In a chain elevator, two side plates must be held exactly 450 mm apart, face to face. Design the spreader that does this in three places for each pair of plates.

Requirements:
1. The plates are 10 mm thick and have 11 mm holes for M10 screws that enter from outside.
2. Two of the three spreaders also carry ramps. These may sit anywhere along the length, are cut to suit and are fixed by a set screw.
3. A 30 kg bar at a ramp's free end loads one spreader with up to 620 N, at worst in the middle.
4. Hooks on the chain pass 30 mm from the spreader's centreline.
5. Coolant drips on it.

Two pairs of plates make one elevator, so the need is 240 a year.

A round bar suits ramps that may sit anywhere: they slide on and a set screw holds them at any point. I take bright S235 bar of 20 mm, whose drawn surface needs no turning. Left bare it would rust under the coolant, so the finished rod is blackened and oiled. That is light protection, and it counts on the rust inhibitor in the coolant; it adds no thickness that would hinder the ramps.

With 620 N in the middle of 450 mm, and no help from the clamped ends, the moment is 70 N m. That is 89 MPa in the bar and 0.7 mm of sag. Its surface stays 20 mm from the hooks.

The length between the end faces sets the plates' distance, so it is cut to 450 mm. Each end has an M10 thread 24 mm deep. Around it 5 mm of wall remains, and the ring-shaped end face bears squarely on the plate when the screw is drawn up.

CAD program (OpenSCAD, mm):

```openscad
// Cross rod.

$fn = 96;

PITCH = 1.5;  // ISO metric coarse thread, M10
TUBE = 60;
TABLE_W = 980;
PLATE_T = 10;
SECTION_W = TABLE_W / 2 - TUBE / 2 - PLATE_T;
ROD_D = 20;
eps = 0.01;

// Hole from the origin down along -z.
module drill(d, depth) {
    translate([0, 0, -depth])
        cylinder(d = d, h = depth + eps);
}

// Blind thread, with the core hole three pitches deeper.
module tap(m, pitch, depth) {
    drill(m, depth);
    drill(m - pitch, depth + 3 * pitch);
}

difference() {
    rotate([0, 90, 0])
        cylinder(d = ROD_D, h = SECTION_W, center = true);
    for (s = [-1, 1])
        translate([s * SECTION_W / 2, 0, 0])
            rotate([0, s * 90, 0])
                tap(10, PITCH, 24);
}
```
